- Keeps the outlet valve of a hand reagent pump from being pushed out. Staff remove and refit it without tools.
- Datum: the valve's horizontal axis, and distances out from the pump's upright axis. The valve passes a 10.7 mm hole in a 2 mm cover wall, whose inner face leans from 29.5 mm out at its foot to 29.2 mm at the top. The valve's 10.2 mm shoulder faces it at 27.15 mm.
- Between them is a 7 mm neck with a flat top and square upper corners. A 6.2 mm spigot crosses 10 mm below.
- Room: 14.9 mm wide, 6.3 mm above the axis, open 20.7 mm below it. There the wall has a gap 10.6 mm wide and 2.3 mm high. Outside, a button begins 37.1 mm out.
- Load: 2 bar on 10 and 6 mm bores, 21 N outward.
- 8,000 a year; dry, 10 to 30 °C.

The only way in is from below, so this is a flat fork that straddles the lower spigot and hooks over the neck. It is moulded in PP, which can flex each time the valve is cleaned.

At 2 mm thick it nearly fills the space between wall and shoulder, and the valve can shift by only about 0.1 mm. It is 13 mm wide, so that each leg bears on the wall 1.1 mm beyond the edge of the 10.7 mm hole.

The hooks reach 0.5 mm over the neck's square corners on each side. A leg 2.9 mm wide and 17.5 mm long then bends by 1.5 × 2.9 × 0.5 / 17.5² = 0.7 %, which PP stands repeatedly. The slot ends 0.4 mm below the lower spigot.

A tab 10 mm wide comes out through the wall's gap for the fingers. It stops 0.9 mm short of the button.

CAD program (build123d, mm):

```python
"""Clip. Comes from below, past the lower spigot, and hooks over the neck; it pulls out by its tab.
Origin on the valve's axis, 29.2 mm out from the pump's axis; Y points up, Z in toward the pump."""

from build123d import *

TAPER = 0.5
CUT = Mode.SUBTRACT
CLIP_T = 2
CLIP_NECK = 7

r = CLIP_NECK / 2
with BuildPart() as clip:
    with BuildSketch():
        with Locations((0, -7.25)):
            RectangleRounded(13, 26.5, 1.5)
        jaw = [(r + 0.1, -13.5), (r + 0.1, r - 0.05), (r - 0.5, r + 0.55), (r - 0.5, r + 0.8), (r + 0.4, 6)]
        Polygon(*jaw, *[(-x, y) for x, y in jaw[::-1]], align=None, mode=CUT)
    extrude(amount=CLIP_T)
    with BuildSketch():
        with Locations((0, -19.5)):
            Rectangle(10, 2)
    extrude(amount=-7, taper=TAPER)

result = clip.part
```
